Between a robot arm's tool face and its gripper sits this part. It stays on the arm; the gripper is plugged in, pushed on and screwed from the side.

z = 0 is the tool face, z negative toward the gripper.
- Tool face to ISO 9409-1-50-4-M6: four M6 threads on a 50 mm circle at 45 degrees, a 6 mm dowel hole on the same circle at 0 degrees, a 31.5 mm recess 6 deep.
- On the axis an M12 plug with a 15 mm sleeve reaches down to z = -30. Fingers must get at it before the gripper goes on.
- The gripper has a spigot of 62.94 mm, 12 long, with six radial M4 threads at mid-length, at 0 degrees and every 60 on, and a 4 mm clocking pin at 90 degrees, 4 mm inside the mouth.
- 10 kg at z = -259 with the tool level, and a 3 kg gripper: about 29 N m at the tool face. Twist up to 55 N m. 200 a year.

It has to hold a plug, four screw heads and a spigot, all about one axis, so it becomes a cup turned from 6061-T6.

The floor is 10 mm thick. A 31.46 mm pilot, 4 mm high, centres it in the recess, and a 20 mm hole lets the plug's sleeve through. The M6 heads lie inside the cup, where a driver reaches them through the open mouth; a reamed hole takes the dowel.

The cup is 40 mm long, so its mouth stands 10 mm past the plug's end. Its 63 mm bore takes the spigot, and leaves 24 mm round the plug's sleeve for fingers. With 76 mm outside, the wall is 6.5 mm, enough to sink the six M4 heads 0.4 mm below the surface. The twist puts 55 / (6 x 0.0315) = 291 N on each.

A notch 4.04 mm wide in the mouth catches the gripper's pin, so the gripper goes on in one position only.

CAD program (build123d, mm):

```python
"""Adapter."""

import math
from dataclasses import dataclass
from build123d import *

LEAD = 0.5  # lead-in chamfer
STRETCH = 0.025  # rubber is made this much smaller than what it grips
PITCH = {3: 0.5, 4: 0.7, 5: 0.8, 6: 1, 8: 1.25, 10: 1.5, 16: 1.5}  # M16 is the fine thread
CLEAR = {3: 3.4, 4: 4.5, 5: 5.5, 6: 6.6, 8: 9, 10: 11}
SUNK_HEAD = 2.24  # ISO 10642: head over thread
UP, DOWN = (Align.CENTER, Align.CENTER, Align.MIN), (Align.CENTER, Align.CENTER, Align.MAX)
FLIP = Rot(180, 0, 0)
PIN = (4, 8)
PIN_DOWN = 4
TOOL_PCD = 50
TOOL_PILOT = 31.5
TOOL_SPIGOT = 63
ADAPTER = (76, 40)
ADAPTER_FLOOR = 10
ADAPTER_BORE = 20


@dataclass
class Socket:
    """The end of a link that takes a spigot: screws go in all round, and a rubber band covers them."""

    r: float  # over the band
    bore: float
    depth: float
    screw: int
    length: int
    count: int

    def __post_init__(self):
        self.body, self.seat, self.room, self.spigot = self.r - 1.5, self.r - 3, self.bore - 2, self.bore - 0.03
        self.sunk = 0.4  # the heads lie under the round seat
        self.band = round(self.seat * (1 - STRETCH), 1)  # its bore, before it is stretched on


TOOL_SOCKET = Socket(ADAPTER[0] / 2 + 3, TOOL_SPIGOT / 2, 12, 4, 12, 6)  # the adapter's mouth, which has no band


@dataclass
class Holes:
    """Like holes. A place's z points out of the work. A tapped hole is blind unless it goes through."""

    places: list
    d: float
    depth: float
    tap: bool = False
    through: bool = False
    ream: bool = False
    sink: float = 0
    bore: tuple = None  # counterbore: diameter, depth
    above: float = 0  # how far a sloping face rises over the place

    @property
    def drill(self):
        return round(self.d - PITCH[self.d], 2) if self.tap else self.d

    @property
    def drilled(self):
        return self.depth + (2.5 * PITCH[self.d] if self.tap and not self.through else 0)


def drill(*patterns):
    """Cuts the holes from the part that is being built."""
    for h in patterns:
        with Locations(*[p * Pos(0, 0, h.above) for p in h.places]):
            Cylinder(h.d / 2, h.depth + h.above, align=DOWN, mode=Mode.SUBTRACT)
            if h.drilled > h.depth:
                Cylinder(h.drill / 2, h.drilled + h.above, align=DOWN, mode=Mode.SUBTRACT)
            if h.bore:
                Cylinder(h.bore[0] / 2, h.bore[1] + h.above, align=DOWN, mode=Mode.SUBTRACT)
            if h.sink:
                with Locations((0, 0, 0.3)):
                    Cone(h.d / 4, h.sink / 2 + 0.3, h.sink / 2 + 0.3 - h.d / 4, align=DOWN, mode=Mode.SUBTRACT)


def at_height(points, z, down=False):
    return [Pos(x, y, z) * (FLIP if down else Pos()) for x, y in points]


def polar(r, angles):
    return [(r * math.cos(math.radians(a)), r * math.sin(math.radians(a))) for a in angles]


def circle_of(d, count, start=0):
    return polar(d / 2, [start + 360 * i / count for i in range(count)])


def radial(socket, r, z, frame=Pos()):
    return [frame * Rot(0, 0, 360 * (i + 0.5) / socket.count) * Pos(r, 0, z) * Rot(0, 90, 0) for i in range(socket.count)]


def socket_holes(k, face):
    """Countersunk holes round a socket; the face's z points out of it."""
    return Holes(radial(k, k.seat, -k.depth / 2, face), CLEAR[k.screw], k.seat - k.bore + 1, through=True, sink=round(SUNK_HEAD * k.screw + 2 * k.sunk, 1))


def outline(points):
    """A face through (u, v) corners; a third number rounds that corner, or chamfers it if it is negative."""
    with BuildSketch(mode=Mode.PRIVATE) as sketch:
        with BuildLine():
            Polyline(*[p[:2] for p in points], close=True)
        make_face()
        for u, v, size in (p for p in points if len(p) == 3):
            corner = sketch.vertices().sort_by_distance((u, v, 0))[0]
            fillet(corner, size) if size > 0 else chamfer(corner, -size)
    return sketch.sketch


def turned(profile, *patterns):
    """A piece revolved about z from (radius, z) corners, with its holes."""
    section = Plane.XZ * outline(profile)
    with BuildPart() as part:
        revolve(section, Axis.Z)
        if patterns:
            drill(*patterns)
    return part.part


def block(x, y, z, corner=0, align=UP):
    with BuildPart() as part:
        Box(x, y, z, align=align)
        if corner:
            fillet(part.edges().filter_by(Axis.Z), corner)
    return part.part


NOTCH_W, NOTCH_DEEP = PIN[0] + 0.04, PIN_DOWN + PIN[0] / 2 + 0.5


def socket_notch(k, face):
    """Takes the spigot's clocking pin; it is cut right through the wall, and stays open on the adapter."""
    return face * Pos((k.bore + k.r) / 2, 0) * block(k.r - k.bore + 2, NOTCH_W, NOTCH_DEEP, align=DOWN)


TOOL_BOLTS, TOOL_DOWEL = circle_of(TOOL_PCD, 4, 45), polar(TOOL_PCD / 2, [0])
MOUTH = FLIP * Rot(0, 0, -90)  # of the adapter: its z points down, out of the cup, and its notch lies toward +y, at 90 degrees
ADAPTER_FACE = Pos(0, 0, -ADAPTER[1]) * MOUTH


def adapter_profile():
    """A cup that stays on the flange: the ISO 9409 pilot on top, and below it room for the screws' heads and the plug."""
    k, pilot, bore, h = TOOL_SOCKET, TOOL_PILOT / 2 - 0.02, ADAPTER_BORE / 2, ADAPTER[1]
    return [(bore, 4, -LEAD), (pilot, 4, -LEAD), (pilot, 0), (k.seat, 0, -1), (k.seat, -h, -LEAD), (k.bore, -h, -LEAD), (k.bore, -ADAPTER_FLOOR, 1), (bore, -ADAPTER_FLOOR, -LEAD)]


def adapter_holes():
    return [Holes(at_height(TOOL_BOLTS, 0), CLEAR[6], ADAPTER_FLOOR, through=True), Holes(at_height(TOOL_DOWEL, 0), 6, ADAPTER_FLOOR, through=True, ream=True), socket_holes(TOOL_SOCKET, ADAPTER_FACE)]


profile = adapter_profile()
k = TOOL_SOCKET
face = ADAPTER_FACE
holes = adapter_holes()

blank, notch = turned(profile, *holes), socket_notch(k, face)
with BuildPart() as part:
    add(blank)
    add(notch, mode=Mode.SUBTRACT)

result = part.part
```
